Our robot vacuum drags a wet cloth under its water tank, and I need that cloth. Work from the middle of the tank's front edge.

The underside is flat and 2 mm above the floor. It is 200 mm wide for the first 12 mm, then widens to a rear arc of 167.5 mm radius, centred 50 mm ahead of the datum. Seen from below, its corners are rounded: 6 mm at the front, 4 mm in the two inner corners where it widens, and 12 mm where the sides meet the arc. The outer 4.5 mm all round is rounded off upward. Water drips from five small holes in a row 23 mm back, up to 90 mm to each side. Hook tape, 0.6 mm thick, is already there: a strip 190 × 16 mm centred 12 mm back, and pads of 40 × 16 mm at 24 mm back, 119 mm to each side, and at 98 mm back in the middle.

The cloth must wipe the full width, press lightly, peel off by hand and survive washing. One goes out with each robot, 100,000 a year.

Microfibre soaks up the drips, spreads them and washes well. A flat blank cut on a steel-rule die is all the shape this needs.

Microfibre alone is not enough, though: its back would have no loops for the hook tape to hold, and its bare cut edge would fray in the wash. So the cloth has a back of loop fabric, counted in the 2.5 mm thickness, sewn on by an overlock stitch all round the edge. The loop fabric is an uncoated knit, so that the drips pass through it to the microfibre. The stitch is drawn tight enough to keep the edge no thicker than the rest.

The outline follows the tank, drawn in by 3.5 mm. That covers the whole flat underside and stays out of sight at the edge. It comes to about 290 mm wide and 110 mm deep. The front edge lies just ahead of the long hook strip and both side pads, so almost the whole leading edge is held and does not roll under when the robot drives forward. The overlock stitch, 4 mm wide, covers the loops along that edge, which leaves the strip and the side pads 12.5 mm of their 16 mm to grip. The rear pad only keeps the tail from flapping.

The cloth is 2.5 mm thick in a 2 mm gap. The pile is squeezed by half a millimetre, and by 1.1 mm under the tape, where the gap is only 1.4 mm, and that is what presses it on the floor. I estimate about 4 N in all, to be tested: more would cost the wheels grip.

The model, in OpenSCAD:

```openscad
// Mop cloth. Thicker than its gap: the tank presses its pile on the floor with about 4 N.
//
// The origin lies on the floor, 50 ahead of the middle of the tank's front edge; y runs to the rear.

$fn = 96;

TANK_R = 167.5;
TANK_SIDE_Y = 62;
TANK_NOSE = [100, 50];
CLOTH_T = 2.5;  // microfibre and its back of loop fabric, overlocked together all round
FAR = 400;

// Rounds the outer corners.
module rounded(radius) {
    offset(r = radius) offset(delta = -radius) children();
}

// Rounds the inner corners.
module filleted(radius) {
    offset(r = -radius) offset(delta = radius) children();
}

module tank_plan(by = 0) {
    half = TANK_NOSE[0] - by;
    front = TANK_NOSE[1] + by;
    side = TANK_SIDE_Y + by;

    filleted(4 + by) {
        // nose, run well into the round body
        rounded(6 - by)
            translate([-half, front])
                square([2 * half, side - front + 20]);

        rounded(12 - by)
            intersection() {
                circle(r = TANK_R - by, $fn = 360);
                translate([-FAR, side])
                    square([2 * FAR, FAR]);
            }
    }
}

linear_extrude(height = CLOTH_T)
    tank_plan(3.5);
```
